- Divides the air cylinder that brakes a prosthetic knee's swing.
- Cylinder bore 26 mm; stroke 29 mm.
- Rod: a seat 9.05 mm in diameter and 8 long under a shoulder. The piston may not shift on it.
- 2 mm ports in the cylinder wall lie level with the piston's top face at the top of the stroke, and 0.5 mm below its lower face at the bottom. Both must stay open.
- A switch in the cylinder wall has to sense the piston near the top, by a magnet 4 mm in diameter and 3 long.
- Air pressure up to 2.9 MPa from above, which is 1.2 kN; a million strokes a year, lightly greased.
- Make 200 a year.

The piston is reversed at every step, so it should be light: 7075-T6, turned, 8 mm high and 25.88 across. It doesn't touch the bore; one O-ring of 2 mm cord seals it. The groove leaves 1.74 mm for the cord, a squeeze of 13 %, enough for air with little drag.

The bore is 9.00 on a 9.05 seat. That presses with about 200 MPa over 200 mm², so at a friction of 0.1 it holds some 4 kN against the 1.2 kN that tries to pull it off. No nut or thread is needed.

Both rims have a 1.5 mm chamfer. Without it the piston would cover half of each upper port at the top of its stroke, and part of each lower one at the bottom.

The magnet sits in a blind hole in the top face, 8.3 mm off centre. That is as near the wall as the O-ring's groove allows, with 0.9 mm left between them.

CAD program (build123d, mm):

```python
"""Piston."""

import math
from typing import NamedTuple
from build123d import *

DOWN = (0, 0, -1)
PITCH = {2: 0.4, 2.5: 0.45, 3: 0.5, 4: 0.7, 5: 0.8, 6: 1, 8: 1.25, 10: 1.5}  # ISO metric coarse
CONE_LEAN = 30  # of the cones that lead O-rings into their bores
CONE_RUN = 1 / math.tan(math.radians(CONE_LEAN))


class Bore(NamedTuple):
    """A hole: drilled, reamed, tapped, flat-bottomed ("flat") or flat-bottomed and finish-bored ("bored"); or only a lead-in ("sink", or a seal's "cone")."""
    kind: str
    at: tuple
    way: tuple
    d: float
    depth: float
    lead: float = 0  # width of the lead-in: 45 degrees, or CONE_LEAN on a cone
    fine: float = 0  # pitch of a fine thread
    drilled: float = 0  # depth of the pilot, where it isn't the usual one

    @property
    def pitch(self):
        return self.fine or PITCH[self.d]

    @property
    def pilot(self):
        """Diameter and depth of the drill."""
        if self.kind == "tap":
            return round(math.ceil((self.d - self.pitch) * 10 - 0.01) / 10, 1), self.drilled or self.depth + 2 * self.pitch
        if self.kind == "ream":
            return round(self.d - 0.2, 1), self.drilled or self.depth + 0.6
        return self.d - 0.4 * (self.kind == "bored"), self.depth

    def solid(self):
        r, (d, deep) = self.d / 2, self.pilot
        wall = [(r + self.lead, 0), (r, -self.lead * (CONE_RUN if self.kind == "cone" else 1))] if self.lead else [(r, 0)]
        wall += [(r, -self.depth)] + [(d / 2, -self.depth), (d / 2, -deep)] * (deep > self.depth)
        tip = 0 if self.kind in ("flat", "bored", "sink", "cone") else d / 2 / math.tan(math.radians(59))
        face = Plane.XZ * Face(Wire.make_polygon([(0, 0), *wall, (0, -deep - tip)]))
        return Plane(self.at, z_dir=-Vector(self.way)) * Solid.revolve(face, 360, Axis.Z)


CYLINDER_D = 26
ROD_SEAT_D = 9
PISTON_H = 8
MAGNET = (4, 3)
MAGNET_R = 8.3
PISTON_GLAND = 1.74
PISTON_GROOVE = 2.7
MAGNET_HOLE = Bore("flat", (0, -MAGNET_R, 0), DOWN, MAGNET[0] + 0.05, MAGNET[1])


def outline(corners):
    """A face through corners (u, v) or (u, v, radius)."""
    points, edges, ends = [Vector(c[:2]) for c in corners], [], []
    for k, corner in enumerate(corners):
        p, r = points[k], corner[2] if len(corner) > 2 else 0
        back, on = (points[k - 1] - p).normalized(), (points[(k + 1) % len(points)] - p).normalized()
        half = math.radians(back.get_angle(on)) / 2
        ends.append((p + back * (r / math.tan(half)), p + on * (r / math.tan(half))))
        if r:
            edges.append(Edge.make_three_point_arc(ends[-1][0], p + (back + on).normalized() * (r / math.sin(half) - r), ends[-1][1]))
    edges += [Edge.make_line(ends[k - 1][1], ends[k][0]) for k in range(len(ends))]
    face = Face(Wire(edges))
    return face if face.normal_at().Z > 0 else -face


def side(face):
    """An outline drawn in the side view, or a half section about the z axis."""
    return Plane.XZ * face


def groove(r, z, depth, width):
    """Corners of a groove in a half section, met going down; a negative depth lies in a bore."""
    return [(r, z + width / 2), (r - depth, z + width / 2), (r - depth, z - width / 2), (r, z - width / 2)]


r, bore = CYLINDER_D / 2 - 0.06, ROD_SEAT_D / 2
with BuildPart() as piston:
    revolve(side(outline([(bore, -0.3), (bore + 0.3, 0), (r - 1.5, 0), (r, -1.5), *groove(r, -PISTON_H / 2, PISTON_GLAND - 0.06, PISTON_GROOVE), (r, 1.5 - PISTON_H), (r - 1.5, -PISTON_H), (bore, -PISTON_H)])))
    add(MAGNET_HOLE.solid(), mode=Mode.SUBTRACT)

result = piston.part
```
